Please design the roof of a small racing quadcopter. With the frame's centre as datum and x forward, it rests on four standoffs, 5 mm across with M3 threads, at (±26.5, ±10.75).

A video transmitter hangs beneath on M2 screws at (±10, ±10), and a receiver of a few grams is tied on by a cable tie. A soft marker sits on the front pair of screws. Ahead of the plate a camera's round hood slants up to the same height. Its back is at x = 31.3 on the middle line and curves forward to x = 34 at 5 mm to either side; it stays within 6.2 mm of that line. A soft antenna holder slips over the rear end from behind; it fits a plate 2 mm thick and 30 mm wide whose rear edge is at x = -30.5 and whose rear corners are R5.5. The antenna's thin lead comes down at the middle of that edge.

Propellers of 130 mm turn about (±67.5, ±70) at the plate's own height and must not touch it. It ties the standoffs together in a tumble. Pupils handle it, so damage may not leave splinters. Keep it light. Yearly need: 400.

The antenna holder fixes the thickness at 2 mm and the rear width at 30 mm. Metal avoids splinters, and 7075-T6 stays stiff and strong when it is pocketed, so the plate is routed from that.

The propellers shape the corners. With R6 in front, the corner clears a 130 mm disc by 2.1 mm; the rear corners are R5.5. The front edge is hollowed to x = 29.8, which leaves 1.5 mm to the camera's hood. Between the standoffs the plate narrows to a 22 mm waist, which saves weight.

A notch 13 mm wide in the rear edge lets the antenna's lead down. Two slots, 8.5 by 1.8 mm, take the receiver's cable tie, and four 2.2 mm holes take the transmitter. A window near the front and a pocket in the underside, down to 0.8 mm, remove more metal while the upper face stays smooth. The rim is chamfered on both faces for the hands.

The part in CadQuery (millimetres):

```python
"""Top plate."""

import cadquery as cq

TOP_T = 2
EDGE = 0.3  # chamfer on the rim, and on the upper edges of the window and the M3 holes
PLATE_FLOOR = 0.8
POCKET_R = 1.3
POST_X, POST_Y = 26.5, 10.75
STACK = 20  # 20 x 20 pattern of the video transmitter's M2 screws
M3_CLEAR = 3.2
M2_CLEAR = 2.2
CORNERS = [(1, -1), (-1, -1), (-1, 1), (1, 1)]  # front right, rear right, rear left, front left
POSTS = [(sx * POST_X, sy * POST_Y) for sx, sy in CORNERS]
STACK_HOLES = [(sx * STACK / 2, sy * STACK / 2) for sx, sy in CORNERS]
TOP_W, TOP_WAIST = 30, 22
TOP_REAR = -30.5
TOP_FRONT_R, TOP_REAR_R = 6, 5.5  # the corners are eased to clear 130 mm propellers by 2; at the rear, that is left outside the antenna holder's wall
TOP_HALF = [(29.8, 3, 6), (34, 8.5, 2), (31, TOP_W / 2, TOP_FRONT_R), (8, TOP_W / 2, 12), (0.5, TOP_WAIST / 2, 6), (-4.5, TOP_WAIST / 2, 6), (-11.5, TOP_W / 2, 8),
            (TOP_REAR, TOP_W / 2, TOP_REAR_R), (TOP_REAR, 6.5, 1), (-24.7, 6.5, 2)]
TOP_WINDOW = [(27, 6.8, 2), (23, 7.6, 2), (22.5, 11.8, 1.5), (15.3, 10, 2)]  # under the soft marker
TOP_POCKET = [(14, 7.7, POCKET_R), (7.7, 7.7, 2), (7.7, 13, POCKET_R), (1, 9.7, 7), (-6.5, 9.7, 2), (-8.5, 7.7, 2), (-12.4, 7.7, 2), (-12.4, 13.7, POCKET_R), (-23.4, 13.7, POCKET_R)]
TIE_SLOT_X, TIE_SLOT_Y, TIE_SLOT_L, TIE_SLOT_W = -10.5, 3.2, 8.5, 1.8


def both_sides(half):
    """A whole outline from the corners of its left half."""
    return half + [(x, -y, r) for x, y, r in reversed(half) if y]


def rounded(corners):
    """A polygon with each corner (x, y, radius) rounded."""
    points = [(x, y) for x, y, _ in corners]
    outline = cq.Sketch().polygon(points + points[:1])
    for x, y, r in corners:
        outline = outline.vertices(cq.selectors.NearestToPointSelector((x, y, 0))).fillet(r).reset()
    return outline


plate = (
    cq.Workplane("XY")
    .placeSketch(rounded(both_sides(TOP_HALF)))
    .extrude(TOP_T)
    .cut(cq.Workplane("XY").placeSketch(rounded(both_sides(TOP_WINDOW))).extrude(TOP_T))
    .cut(cq.Workplane("XY").pushPoints(POSTS).circle(M3_CLEAR / 2).extrude(TOP_T))
)
rims = plate.faces(">Z").edges().vals() + plate.faces("<Z").val().outerWire().Edges()
plate = (
    plate.newObject(rims)
    .chamfer(EDGE)
    .cut(
        cq.Workplane("XY")
        .pushPoints([(TIE_SLOT_X, TIE_SLOT_Y), (TIE_SLOT_X, -TIE_SLOT_Y)])
        .slot2D(TIE_SLOT_L, TIE_SLOT_W)
        .extrude(TOP_T)
    )
    .cut(cq.Workplane("XY").pushPoints(STACK_HOLES).circle(M2_CLEAR / 2).extrude(TOP_T))
    # Pocket in the underside
    .cut(cq.Workplane("XY").placeSketch(rounded(both_sides(TOP_POCKET))).extrude(TOP_T - PLATE_FLOOR))
)

result = plate
```
